- Carries gears, output shaft and motor of a 12 V gear motor. Indoors, dusty; 60,000 a year.
- Datum: x from the free end, y from the centreline, depth from the cover's outside.
- Cover: 58 x 40, seats at depth 2; M2.5 screws at x 2.75/55.25, y ±17.25.
- Output bush 12 x 6 at (20, 0), inner face at depth 24.5.
- 3 mm pins A (45.5, -11.5), B (34.8, -6), C (34.8, 6), ending at depth 28.2; support faces at 21.5, 21.25, 22.75.
- Gear tip radii: A 6.2, B and C 8.2, output 11.8.
- Motor on the x 58 face, depth 18: pilot 14.95, M3 screws at y ±10.5, driven from inside through a 28 wide opening at x 0, depth 2 to 21. A plate with 1.1 tongues closes it.
- Rear M4 screws: x 9/49, y ±14, seats at depth 29.
- Output torque 1.03 N m, 3.4 jammed.

Many accurate axes in a thin box, 60,000 times a year, suit die-cast zinc. The casting gives the shape; the bush and pin seats are bored and the threads tapped afterwards.

The side walls are 1.25 at the mouth and the floor 1.3. Inside draft is 1.2 degrees, which still leaves pin A's gear about 0.65 from the wall. Posts in the four corners take the cover screws, and drafted bosses rise from the floor to each support depth.

Slides form the opening at one end and the motor's face at the other. The opening has a groove down each side for the plate's tongues, drafted towards the floor.

Pins B and C are pressed into 2.98 seats. Pin A stands in front of the motor screw at y -10.5, so its seat is 3.03 and the pin lifts out. Each seat has a flat floor, with 0.8 of metal behind it. The rear M4 threads are 5 deep and blind, so no dust gets in.

The part in FreeCAD (millimetres):

```python
"""Housing."""

import FreeCAD as App
import Part
from FreeCAD import Vector
from math import atan2, cos, degrees, radians, sin, sqrt, tan

BOX_L, BOX_W, BOX_DEPTH, CORNER_R = 58, 40, 27, 3
COVER_T = 2
BOSS_R = 0.3
OUTER_DRAFT, INNER_DRAFT, BOSS_DRAFT = 0.6, 1.2, 2
BOSS_D, BOSS_H, OBLONG_L, OBLONG_ANGLE = 8, 2, 13, 30
OUTPUT_X, OUTPUT_BOSS_D, OUTPUT_BOSS_H = 20, 19, 4.5
MOUNT_X, MOUNT_PITCH_X, MOUNT_PITCH_Y = 9, 40, 28  # the 5840 mounting face, 4 x M4
MOUNT_THREAD = 4
BACK_MOUNT_DEPTH = 5
COVER_SCREW, COVER_SCREW_L, COVER_SCREW_INSET = 2.5, 8, 2.75
WINDOW_W, WINDOW_DEPTH = 28, 21
WALL, END_WALL, FLOOR_T = 1.25, 1.7, 1.3
POST, POST_R, ROOT_R = 5.3, 2.4, 0.5
INNER_BOSS_D, PIN_BOSS_D, BUSH_RIM_D = 6.4, 5.6, 15
COVER_BOSS_DEPTH = 7.5
LIP_T, GROOVE_W, GROOVE_IN, GROOVE_DRAFT = 1, 1.6, 1.1, 0.6
BUSH_D = 12
BUSH_L = 6
BUSH_PROUD = 0.5
BUSH_LIP, SHAFT_HOLE_D = 1, 8.4
PIN_D = 3
PIN_PRESS = 0.02
PIN_SLIP = 0.03
PIN_END_DEPTH = 28.2
PIN_DRILL = 2.9
PIN_ROOM = 0.5
SHIM_T = 0.5
FLOAT = 0.25  # each way, of the gears on their pins between faces left as cast
LEAD_IN = 0.3
PITCH = {2: 0.4, 2.5: 0.45, 3: 0.5, 4: 0.7}  # ISO metric coarse
CLEAR = {2: 2.4, 2.5: 2.9, 3: 3.4, 4: 4.5}  # ISO 273 medium
DRILL_POINT = 140
WORM_MODULE = 0.8
WORM_PITCH_D = 12.2
WHEEL_TEETH = 13
WHEEL_SHIFT = 0.25
WHEEL_DEPTH = 20.75
PINION_A, GEAR_B = (0.5, 17, 0.2), (0.5, 31, -0.2)
PINION_B, GEAR_C = (0.6, 14, 0.3), (0.6, 26, -0.3)
PINION_C, GEAR_OUT = (0.8, 12, 0.3), (0.8, 28, -0.3)
CLUSTER_GEAR_W = 3.5
PINION_B_W = 4.5
PINION_C_W = 6.5
GEAR_PASSING = 0.75  # between the faces of the two cluster gears, which overlap
MOTOR_DEPTH = 18
PILOT_D = 15
MOTOR_SCREW = 3
MOTOR_SCREW_PITCH = 21


def centres(pinion, gear):
    return pinion[0] * (pinion[1] + gear[1]) / 2


def polar(radius, angle):
    return radius * cos(radians(angle)), radius * sin(radians(angle))


def lean(height, draft):
    return height * tan(radians(draft))


WORM_RUNNING_D = WORM_PITCH_D + 2 * WHEEL_SHIFT * WORM_MODULE
WORM_CENTRES = (WORM_RUNNING_D + WORM_MODULE * WHEEL_TEETH) / 2
AXIS_OUT = (OUTPUT_X, 0)
CLUSTER_Y = centres(PINION_B, GEAR_C) / 2
CLUSTER_X = OUTPUT_X + sqrt(centres(PINION_C, GEAR_OUT) ** 2 - CLUSTER_Y**2)
AXIS_B, AXIS_C = (CLUSTER_X, -CLUSTER_Y), (CLUSTER_X, CLUSTER_Y)
AXIS_A = (CLUSTER_X + sqrt(centres(PINION_A, GEAR_B) ** 2 - (WORM_CENTRES - CLUSTER_Y) ** 2), -WORM_CENTRES)
PIN_AXES = [AXIS_A, AXIS_B, AXIS_C]
MOUNTS = [(MOUNT_X + i * MOUNT_PITCH_X, side * MOUNT_PITCH_Y / 2) for i, side in ((0, -1), (0, 1), (1, 1), (1, -1))]
OBLONG = (tuple(a + b for a, b in zip(MOUNTS[3], polar(OBLONG_L - BOSS_D, 90 + OBLONG_ANGLE))), MOUNTS[3])
INNER_OBLONG = (AXIS_A, MOUNTS[3])
CORNER_Y = BOX_W / 2 - COVER_SCREW_INSET
CORNERS = [(COVER_SCREW_INSET, -CORNER_Y), (COVER_SCREW_INSET, CORNER_Y),
           (BOX_L - COVER_SCREW_INSET, CORNER_Y), (BOX_L - COVER_SCREW_INSET, -CORNER_Y)]
COVER_THREAD_L = COVER_SCREW_L - COVER_T + 1
FLOOR_DEPTH = BOX_DEPTH - FLOOR_T
BACK_BUSH_DEPTH = BOX_DEPTH + OUTPUT_BOSS_H - BUSH_LIP - BUSH_L
BUSH_SEAT_L = BUSH_L - BUSH_PROUD
GEAR_B_DEPTH = COVER_BOSS_DEPTH + SHIM_T + FLOAT
GEAR_C_DEPTH = GEAR_B_DEPTH + CLUSTER_GEAR_W + GEAR_PASSING
CLUSTER_B_END = GEAR_B_DEPTH + CLUSTER_GEAR_W + PINION_B_W
CLUSTER_C_END = GEAR_C_DEPTH + CLUSTER_GEAR_W + PINION_C_W
SPACER_L = GEAR_C_DEPTH - FLOAT - COVER_BOSS_DEPTH
FLOOR_BOSS_DEPTH = WHEEL_DEPTH + FLOAT + SHIM_T
PIN_BOSS_DEPTHS = [FLOOR_BOSS_DEPTH, CLUSTER_B_END + FLOAT + SPACER_L, CLUSTER_C_END + FLOAT]
PIN_SEATS = [PIN_D + PIN_SLIP, PIN_D - PIN_PRESS, PIN_D - PIN_PRESS]
MOTOR_SCREWS = [(side * MOTOR_SCREW_PITCH / 2, 0) for side in (-1, 1)]


def polygon(points):
    """A flat face with the given corners."""
    return Part.Face(Part.makePolygon(points + points[:1]))


def turned(outline):
    """A solid of revolution about Z from (radius, z) corners."""
    return polygon([Vector(r, 0, z) for r, z in outline]).revolve(Vector(0, 0, 0), Vector(0, 0, 1), 360)


def stepped_hole(d, depth, drill, drilled):
    """A blind hole down from z = 0: lead-in, d to depth, then the drill's own size and point."""
    point = drill / 2 / tan(radians(DRILL_POINT / 2))
    return turned([(0, 0), (d / 2 + LEAD_IN, 0), (d / 2, -LEAD_IN), (d / 2, -depth), (drill / 2, -depth),
                   (drill / 2, -drilled), (0, -drilled - point)])


def drilled_depth(thread, depth):
    return round(depth + 1.6 * PITCH[thread], 1)


def tapped_hole(thread, depth):
    return stepped_hole(thread, depth, thread - PITCH[thread], drilled_depth(thread, depth))


def pin_seat(d, depth):
    """A reamed hole down from z = 0, with a flat floor for the pin's end to stop on."""
    return turned([(0, 0), (d / 2 + LEAD_IN, 0), (d / 2, -LEAD_IN), (d / 2, PIN_ROOM - depth),
                   (PIN_DRILL / 2, PIN_ROOM - depth), (PIN_DRILL / 2, -depth), (0, -depth)])


def seat(d, deep, hole, lip):
    """The seat of a bush or bearing down from z = 0, and the hole through the lip behind it."""
    return turned([(0, 0), (d / 2 + LEAD_IN, 0), (d / 2, -LEAD_IN), (d / 2, -deep), (hole / 2, -deep), (hole / 2, -deep - lip), (0, -deep - lip)])


def facing_up(shape, spots, z):
    return [shape.translated(Vector(*spot, z)) for spot in spots]


def facing_down(shape, spots, z):
    return facing_up(shape.rotated(Vector(0, 0, 0), Vector(1, 0, 0), 180), spots, z)


def bosses(d, rounds, foot, top, oblongs=()):
    """Drafted bosses from height foot to top, d across at the top: round ones on spots, oblong ones between two spots."""
    height = abs(top - foot)
    root = d + 2 * lean(height, BOSS_DRAFT)
    z = min(foot, top)
    low, high = (root / 2, d / 2) if top > foot else (d / 2, root / 2)
    solids = [Part.makeCone(low, high, height, Vector(*centre, z)) for centre in rounds]
    up = Vector(0, 0, height)
    for first, last in oblongs:
        start, end = Vector(*first, z), Vector(*last, z)
        along = end - start
        across = Vector(-along.y, along.x, 0).normalize()
        middle = polygon([start - across * low, start + across * low,
                          start + across * high + up, start - across * high + up]).extrude(along)
        angle = degrees(atan2(along.y, along.x))
        halves = []
        for centre, turn in ((start, angle + 90), (end, angle - 90)):
            half = Part.makeCone(low, high, height, centre, Vector(0, 0, 1), 180)
            half.rotate(centre, Vector(0, 0, 1), turn)
            halves.append(half)
        solids.append(middle.fuse(halves).removeSplitter())
    return solids


def edges_at(part, z):
    return [e for e in part.Edges if abs(e.BoundBox.ZMin - z) + abs(e.BoundBox.ZMax - z) < 0.01]


def boss_roots(part, z):
    """The edges where bosses stand free on the large face at height z."""
    face = max((f for f in part.Faces if abs(f.CenterOfMass.z - z) < 1e-3), key=lambda f: f.Area)
    outer = face.OuterWire
    return [edge for wire in face.Wires if not wire.isSame(outer) for edge in wire.Edges]


def window_half_width(depth):
    return WINDOW_W / 2 - lean(depth - COVER_T, GROOVE_DRAFT)


def room_outline(depth):
    """The drafted outline of the gear room at a depth, with its square corners rounded."""
    inset = lean(depth - COVER_T, INNER_DRAFT)
    window_y, room_y, post_y = WINDOW_W / 2 - inset, BOX_W / 2 - WALL - inset, BOX_W / 2 - POST - inset
    side = [(END_WALL + inset, window_y), (POST + inset, window_y), (POST + inset, room_y),
            (BOX_L - POST - inset, room_y), (BOX_L - POST - inset, post_y), (BOX_L - END_WALL - inset, post_y)]
    room_r, post_r = 1 - inset, POST_R + inset
    radii = [room_r, post_r, room_r, room_r, post_r, room_r]
    corners = [Vector(x, -y, -depth) for x, y in side] + [Vector(x, y, -depth) for x, y in reversed(side)]
    radii = radii + radii[::-1]
    count = len(corners)
    arcs = []
    for i, (corner, r) in enumerate(zip(corners, radii)):
        back = (corners[i - 1] - corner).normalize()
        on = (corners[(i + 1) % count] - corner).normalize()
        arcs.append((corner + back * r, corner + (back + on) * (r * (1 - sqrt(0.5))), corner + on * r))
    edges = []
    for i, arc in enumerate(arcs):
        edges.append(Part.Arc(*arc).toShape())
        edges.append(Part.LineSegment(arc[2], arcs[(i + 1) % count][0]).toShape())
    return Part.Wire(edges)


def groove_outline(depth):
    inset = lean(depth - COVER_T, GROOVE_DRAFT)
    x1, x2 = LIP_T + inset, LIP_T + GROOVE_W - inset
    y = WINDOW_W / 2 + GROOVE_IN - inset
    return Part.makePolygon([Vector(x1, -y, -depth), Vector(x2, -y, -depth), Vector(x2, y, -depth),
                             Vector(x1, y, -depth), Vector(x1, -y, -depth)])


def housing_body():
    """The housing without its holes."""
    half_mouth, half_back = BOX_W / 2, BOX_W / 2 - lean(BOX_DEPTH - COVER_T, OUTER_DRAFT)
    housing = polygon([Vector(0, -half_mouth, -COVER_T), Vector(0, -half_back, -BOX_DEPTH),
                       Vector(0, half_back, -BOX_DEPTH), Vector(0, half_mouth, -COVER_T)]).extrude(Vector(BOX_L, 0, 0))
    housing = housing.makeFillet(CORNER_R, [e for e in housing.Edges if e.BoundBox.ZLength > 1])
    # mounting, pin and output bosses on the back
    housing = housing.fuse(bosses(BOSS_D, MOUNTS[:3] + [AXIS_B, AXIS_C], -BOX_DEPTH, -BOX_DEPTH - BOSS_H, [OBLONG])
                           + bosses(OUTPUT_BOSS_D, [AXIS_OUT], -BOX_DEPTH, -BOX_DEPTH - OUTPUT_BOSS_H)).removeSplitter()
    for depth in (BOX_DEPTH, BOX_DEPTH + BOSS_H, BOX_DEPTH + OUTPUT_BOSS_H):
        housing = housing.makeFillet(BOSS_R, edges_at(housing, -depth))
    # gear room between four screw posts
    housing = housing.cut(Part.makeLoft([room_outline(COVER_T), room_outline(FLOOR_DEPTH)], True, True))
    housing = housing.makeFillet(ROOT_R, edges_at(housing, -FLOOR_DEPTH))
    # bosses on the floor
    floor_bosses = bosses(INNER_BOSS_D, MOUNTS[:3], -FLOOR_DEPTH - ROOT_R, -FLOOR_BOSS_DEPTH, [INNER_OBLONG])
    for axis, depth in zip(PIN_AXES[1:], PIN_BOSS_DEPTHS[1:]):
        floor_bosses += bosses(PIN_BOSS_D, [axis], -FLOOR_DEPTH, -depth)
    floor_bosses += bosses(BUSH_RIM_D, [AXIS_OUT], -FLOOR_DEPTH, -BACK_BUSH_DEPTH - BUSH_PROUD)
    housing = housing.fuse(floor_bosses).removeSplitter()
    housing = housing.makeFillet(BOSS_R, boss_roots(housing, -FLOOR_DEPTH))
    # the driver's window in the free end, with grooves for its plate
    top, bottom = window_half_width(COVER_T), window_half_width(WINDOW_DEPTH)
    window = polygon([Vector(0, -top, -COVER_T), Vector(0, -bottom, -WINDOW_DEPTH),
                      Vector(0, bottom, -WINDOW_DEPTH), Vector(0, top, -COVER_T)]).extrude(Vector(POST - POST_R, 0, 0))
    groove = Part.makeLoft([groove_outline(COVER_T), groove_outline(WINDOW_DEPTH)], True, True)
    return housing.cut(window).cut(groove).removeSplitter()


MOTOR_FACE = Vector(BOX_L, 0, -MOTOR_DEPTH)
INWARD = Vector(-1, 0, 0)

housing = housing_body()
holes = facing_up(tapped_hole(COVER_SCREW, COVER_THREAD_L), CORNERS, -COVER_T)
holes += facing_down(tapped_hole(MOUNT_THREAD, BACK_MOUNT_DEPTH), MOUNTS, -BOX_DEPTH - BOSS_H)
holes += facing_up(seat(BUSH_D, BUSH_SEAT_L, SHAFT_HOLE_D, BUSH_LIP), [AXIS_OUT], -BACK_BUSH_DEPTH - BUSH_PROUD)
for axis, depth, d in zip(PIN_AXES, PIN_BOSS_DEPTHS, PIN_SEATS):
    holes += facing_up(pin_seat(d, PIN_END_DEPTH - depth), [axis], -depth)
# the motor's pilot and screws
holes.append(Part.makeCylinder(PILOT_D / 2, POST - POST_R, MOTOR_FACE, INWARD))
holes.append(Part.makeCone(PILOT_D / 2 + LEAD_IN, PILOT_D / 2, LEAD_IN, MOTOR_FACE, INWARD))
for y, z in MOTOR_SCREWS:
    holes.append(Part.makeCylinder(CLEAR[MOTOR_SCREW] / 2, POST - POST_R, MOTOR_FACE + Vector(0, y, z), INWARD))
for hole in holes:
    housing = housing.cut(hole)

result = housing
Part.show(result)
```
